- The conductor of a four-pole induction rotor, which drives a vacuum pump with 1 N m mean torque near 1,400 rpm.
- It fills the slots of a laminated core, 53.3 mm across and 65 long. There are 22 closed slots, twisted 15° from end to end. Each has round ends of radius 0.67 at 17 mm from the axis and 1.68 at 24.1 mm, joined by straight flanks.
- All bars must be joined at both ends of the core.
- Room beyond the core: the shaft is 20 mm across, and the stator's end turns begin at radius 28.7. Bearing hubs start 17 mm from each core end.
- The finished rotor is balanced.
- The pump's foundry keeps a single alloy, chosen for the housings.
- One per pump, 20,000 a year.

Twisted, closed slots can't take loose bars, so the cage is die-cast straight into the stacked core. Bars and end rings become one piece with no joints to burn.

With four poles and 22 bars, a ring carries 1 / (2 sin 16.4°) = 1.8 times the current of a bar. A bar has about 22 mm², so a ring needs 39 mm² for the same current density. I give it about 65 mm²: radius 15.5 to 26, and 6.5 mm thick. That covers the bars fully on both sides and keeps 2.7 mm from the end turns. The ring's flanks lean slightly for release from the die.

A380 keeps one alloy in the foundry. The price is resistance: purer aluminium conducts far better, and the motor would slip less. The generous rings win back only a little, as the bars are fixed by the core.

CAD program (CadQuery, mm):

```python
"""Rotor cage."""

import math
import cadquery as cq

STACK_L = 65
SLOTS = 24
BARS = 22
BAR_R = (17, 24.1)
ROTOR_TOOTH_W = 3.5
RING_R = (15.5, 26)
RING_T = 6.5
SKEW = 360 / SLOTS


def bar_outline():
    """One rotor slot along +x, between parallel teeth."""
    half = math.pi / BARS
    r_in, r_out = BAR_R
    tip_in, tip_out = (r * math.sin(half) - ROTOR_TOOTH_W / 2 for r in BAR_R)
    flank = [
        (
            r * math.cos(half) ** 2 + ROTOR_TOOTH_W / 2 * math.sin(half),
            r * math.cos(half) * math.sin(half) - ROTOR_TOOTH_W / 2 * math.cos(half),
        )
        for r in BAR_R
    ]
    (x_in, y_in), (x_out, y_out) = flank
    return (
        cq.Workplane("XY", origin=(0, 0, -STACK_L / 2))
        .moveTo(x_in, -y_in)
        .lineTo(x_out, -y_out)
        .threePointArc((r_out + tip_out, 0), (x_out, y_out))
        .lineTo(x_in, y_in)
        .threePointArc((r_in - tip_in, 0), (x_in, -y_in))
        .close()
    )


def rotor_bars():
    """Skewed by one stator slot, for an even, quiet run."""
    bar = bar_outline().twistExtrude(STACK_L, SKEW)
    return cq.Workplane("XY").newObject(
        [bar.rotate((0, 0, 0), (0, 0, 1), i * 360 / BARS).val() for i in range(BARS)]
    )


inner, outer = RING_R
ring = (
    cq.Workplane("XZ")
    .polyline([
        (inner, STACK_L / 2),
        (outer, STACK_L / 2),
        (outer - 0.3, STACK_L / 2 + RING_T),
        (inner + 0.6, STACK_L / 2 + RING_T),
    ])
    .close()
    .revolve(360, (0, 0, 0), (0, 1, 0))
)
cage = ring.union(ring.mirror("XY")).union(rotor_bars())

result = cage
```
